Carries and drives one front wheel of a toy car that also swims; 200,000 a year.

Distances run inboard from the wheel's middle plane.
- Bush, 5 mm bore, from 13.8 to 18.8 mm. The axle is put in from the inboard side, through gear and bush.
- Drive gear, acetal, from 35.3 to 41.3 mm, with a 9.6 mm hub. Its bore is made to suit.
- Inner bearing, 7.7 mm bore, from 41.5 to 44 mm, where a wall ends it.
- ABS wheel, with a 9 mm socket that starts at 13.5 mm. Its bore is made to suit. The wheel's outer clamping face is 2.8 mm outboard of the middle plane.
- An M2.5 screw with 6 mm of thread holds the wheel on, and must not crush the plastic.
- Torque up to 0.35 N m. Landing load 88 N, radial, on the middle plane.
- Water and sand.

Torque has to enter from one plastic part and leave by another, so I use hexagons, which need no pins or splines. At this volume cold heading forms them, and the thick end, from stainless wire with almost no waste. Only the screw's hole is drilled and tapped.

From inboard: a 7.5 mm journal, 2.5 mm long, which also stops the axle from pulling out through the gear; a 5.2 mm hexagon for the gear; a 4.95 mm shank for the bush; and a 4.2 mm hexagon, 12 mm long, for the wheel. Its corners measure 4.85 mm, so it passes the bush.

The landing bends the shank by 88 × 13.8 / 11.9 = 102 MPa at the bush, and the hexagon's root by 88 × 9.2 / 7.7 = 105 MPa. Even soft 304 yields only at about twice that.

The axle is 46.6 mm long and ends level with the wheel's clamping face, so the screw tightens on steel. Its thread is 7 mm deep.

The model, in CadQuery:

```python
"""Front axle. z = 0 is its inboard end, 43.8 mm inboard of the wheel's middle plane, and z points outboard.
GEAR_X and AXLE_X are measured outboard from the middle of the car."""

import math
import cadquery as cq

FRONT = dict(d=91.2, track=155, crown=40, dish=28, blocks=11, ribs=96, fins=22.2)
WELD_FLOOR = 1.2
HUB_FLOOR = 1.6
AXLE_END = WELD_FLOOR + HUB_FLOOR
GEAR_X = 36.2
AXLE = dict(head=7.5, head_l=2.5, neck=5.2, neck_l=5.5, d=4.95, end=4.2, end_l=12)
AXLE_X = GEAR_X - AXLE["head_l"]
AXLE_TAP = 7
AXLE_DRILL = 9.2


def headed_shaft(size, length):
    """A round head that is one journal, a hexagon neck for the gear, the shank, and a hexagon at the tip."""
    neck, shoulder = size["head_l"] + size["neck_l"], length - size["end_l"]
    shaft = (
        cq.Workplane("XY")
        .circle(size["head"] / 2)
        .extrude(size["head_l"])
        .faces("<Z")
        .chamfer(0.3)
        .faces(">Z")
        .workplane()
        .polygon(6, 2 * size["neck"] / math.sqrt(3))
        .extrude(size["neck_l"])
        .faces(">Z")
        .workplane()
        .circle(size["d"] / 2)
        .extrude(shoulder - neck)
    )
    tip_plane = cq.Workplane("XY", origin=(0, 0, shoulder))
    tip_round = tip_plane.circle(size["d"] / 2).extrude(size["end_l"]).faces(">Z").chamfer(0.5)
    tip = tip_plane.polygon(6, 2 * size["end"] / math.sqrt(3)).extrude(size["end_l"]).intersect(tip_round)
    return shaft.union(tip)


def axle_length(wheel):
    return wheel["track"] / 2 + AXLE_END - AXLE_X


wheel = FRONT

end = axle_length(wheel)
bore = (
    cq.Workplane("XZ")
    .polyline([
        (0, end),
        (1.25, end),
        (1.25, end - AXLE_TAP),
        (1.025, end - AXLE_TAP),
        (1.025, end - AXLE_DRILL + 0.6),
        (0, end - AXLE_DRILL),
    ])
    .close()
    .revolve(360, (0, 0, 0), (0, 1, 0))
)  # M2.5

result = headed_shaft(AXLE, end).cut(bore)
```
